Design the front end of a servo motor: it bolts to the machine and carries the shaft's locating bearing. Datum: mounting face, z rearward; 0° is opposite the connector.

- Machine: 55 mm square, pilot 40 j6 × 2.5 mm, four M5 screws on a 63 mm circle at 45°.
- Housing: starts at z = 9, bore 47 mm, M3 threads at radius 27, at 60, 150, 210 and 300°. Its front face is also solid at this radius at 30, 120, 240 and 330°.
- Bearing: 28 mm outside, C4 play, z = 10.5 to 18.5, then a 0.2 mm shim and a 28 × 1.2 retaining ring. Load 214 N radial, 130 N forward.
- Shaft's retaining ring: sweeps 19 mm diameter just ahead of the bearing.
- Optional 28 mm lip seal: z = 1 to 8, fitted from the front.
- Winding: starts at z = 22.5.

The housing joint is dust-tight. We build 12,000 a year.

One die-cast A380 part holds pilot, bearing seat and housing spigot, which are then turned so that they run true to each other.

The bearing seat is 27.98 mm, a 0.02 mm press. Aluminium outgrows steel by 28 × 10e-6 × 70 = 0.02 mm at 90 °C, so retaining compound holds the ring above that. A 24 mm lip between the seats stops the bearing, and the shaft's retaining ring turns freely inside it. The bearing boss ends at z = 22, clear of the winding.

A pocket separates the boss from the 46.97 mm spigot, so neither becomes a thick lump in the casting. Four cored holes lighten the corners where the housing covers them. The spigot carries an O-ring groove. Counterbores 3.7 mm deep sink the 3 mm M3 heads below the mounting face.

The model, in CadQuery:

```python
"""Front flange."""

import math
import cadquery as cq

STOCK = 0.6  # on cast faces that are machined
LEAD = 0.5  # lead-in chamfers
M3_CLEAR = 3.4
FRONT_SCREW_R, FRONT_SCREW_ANGLES = 27, (60, 150, 210, 300)
BELL_SCREW_ANGLES = (30, 120, 240, 330)
GROOVE_W = 1.5
GROOVE_DEPTH = 0.8
GROOVE_LAND = 1.4
SPIGOT_L, SPIGOT_PLAY = 4.5, 0.03
FLANGE_W, FLANGE_T, FLANGE_CORNER, FLANGE_DRAFT = 55, 9, 5, 1.5
BOLT_CIRCLE, BOLT_HOLE = 63, 5.8
PILOT_D, PILOT_H = 40, 2.5
SEAL_SEAT_D, SEAL_SEAT_END, LIP_D = 28, 8, 24  # the optional lip seal, DIN 3760 12 x 28 x 7, starts 1 behind the mounting face
COUNTERBORE_D, COUNTERBORE_DEPTH = 5.8, 3.7
BOSS_D, BOSS_END, POCKET_D, POCKET_FLOOR, RELIEF_D = 34, 22, 43, 3.5, 4.4
FRONT_BEARING, FRONT_BEARING_AT = (12, 28, 8, 4.8), 10.5
FRONT_BEARING_END = FRONT_BEARING_AT + FRONT_BEARING[2]
FRONT_SEAT_D = FRONT_BEARING[1] - 0.02  # N6, with retaining compound; the aluminium alone grips up to 90 C, and the bearing's C4 play takes the press
BORE_CLIP_D, BORE_CLIP_T = 29.4, 1.2  # DIN 472 28
BORE_GROOVE_W = 1.3
SHIM_T = 0.2
BORE_CLIP_AT = FRONT_BEARING_END + SHIM_T
BORE_GROOVE_AT = BORE_CLIP_AT + BORE_CLIP_T - BORE_GROOVE_W
FRONT_BORE = 47


def polar(r, angle):
    return r * math.cos(math.radians(angle)), r * math.sin(math.radians(angle))


def circle_of(r, angles):
    return [polar(r, a) for a in angles]


BOLT_HOLES = circle_of(BOLT_CIRCLE / 2, (45, 135, 225, 315))
FRONT_SCREWS = circle_of(FRONT_SCREW_R, FRONT_SCREW_ANGLES)
RELIEFS = circle_of(FRONT_SCREW_R + 0.5, BELL_SCREW_ANGLES)


def turned(points):
    """Half a section of (diameter, z) corners, revolved about z."""
    return cq.Workplane("XZ").polyline([(d / 2, z) for d, z in points]).close().revolve()


def band(inside, outside, z0, z1):
    return turned([(inside, z0), (outside, z0), (outside, z1), (inside, z1)])


def seal_groove(d, z):
    """An O-ring groove in a spigot, from z onward."""
    return band(d - 2 * GROOVE_DEPTH, d + 1, z, z + GROOVE_W)


FLANGE_SPIGOT_D = FRONT_BORE - SPIGOT_PLAY
FLANGE_SPIGOT_END = FLANGE_T + SPIGOT_L
FLANGE_GROOVE_AT = FLANGE_T + GROOVE_LAND
FLANGE_FRONT = [(PILOT_D - 2 * LEAD, -PILOT_H), (PILOT_D, LEAD - PILOT_H), (PILOT_D, FLANGE_T)]
FLANGE_REAR = [(FLANGE_SPIGOT_D, FLANGE_T), (FLANGE_SPIGOT_D, FLANGE_SPIGOT_END - LEAD), (FLANGE_SPIGOT_D - 2 * LEAD, FLANGE_SPIGOT_END)]
SEAL_SEAT = [(SEAL_SEAT_D + 2 * LEAD, -PILOT_H), (SEAL_SEAT_D, LEAD - PILOT_H), (SEAL_SEAT_D, SEAL_SEAT_END), (LIP_D, SEAL_SEAT_END)]
FRONT_SEAT = [(LIP_D, FRONT_BEARING_AT), (FRONT_SEAT_D, FRONT_BEARING_AT), (FRONT_SEAT_D, BOSS_END - 0.3), (FRONT_BEARING[1] + 2 * 0.3, BOSS_END)]

# The die parts at the plate's rear face, before machining
back, spigot, boss = FLANGE_T + STOCK, FLANGE_SPIGOT_END + STOCK, BOSS_END + STOCK
inset = STOCK * math.tan(math.radians(FLANGE_DRAFT))
plate = (
    cq.Sketch()
    .rect(FLANGE_W - 2 * inset, FLANGE_W - 2 * inset)
    .vertices()
    .fillet(FLANGE_CORNER - inset)
)
flange = (
    cq.Workplane("XY", origin=(0, 0, FLANGE_T))
    .placeSketch(plate)
    .extrude(-FLANGE_T, taper=FLANGE_DRAFT)
)

# Pilot, spigot and bearing boss
flange = flange.union(
    turned([(0, -PILOT_H), *FLANGE_FRONT, *FLANGE_REAR, (BOSS_D + 2, FLANGE_SPIGOT_END), (BOSS_D + 2, BOSS_END), (0, BOSS_END)])
)

# The thick corners are cored from behind, where the housing covers them
relief = cq.Solid.makeCone(RELIEF_D / 2 - 0.35, RELIEF_D / 2, back - POCKET_FLOOR)
flange = flange.cut(
    cq.Workplane("XY", origin=(0, 0, POCKET_FLOOR))
    .pushPoints(RELIEFS)
    .eachpoint(lambda loc: relief.moved(loc), True)
)

# Pocket between the bearing boss and the spigot
pocket = turned(
    [(BOSS_D - 0.6, boss), (BOSS_D + 1, POCKET_FLOOR), (POCKET_D - 1.2, POCKET_FLOOR), (POCKET_D, spigot), (POCKET_D, boss)]
)
flange = flange.cut(pocket.faces("<Z").edges().fillet(1))

# Seats and grooves
flange = (
    flange.cut(turned([(0, -PILOT_H), *SEAL_SEAT, *FRONT_SEAT, (0, BOSS_END)]))
    .cut(band(LIP_D, BORE_CLIP_D, BORE_GROOVE_AT, BORE_GROOVE_AT + BORE_GROOVE_W))
    .cut(seal_groove(FRONT_BORE, FLANGE_GROOVE_AT))
)

# Screw holes, from the mounting face
facing_front = cq.Workplane(cq.Plane(origin=(0, 0, 0), xDir=(1, 0, 0), normal=(0, 0, -1)))
flange = (
    flange.copyWorkplane(facing_front)
    .pushPoints(BOLT_HOLES)
    .hole(BOLT_HOLE)
    .pushPoints(FRONT_SCREWS)
    .cboreHole(M3_CLEAR, COUNTERBORE_D, COUNTERBORE_DEPTH)
)

result = flange
```
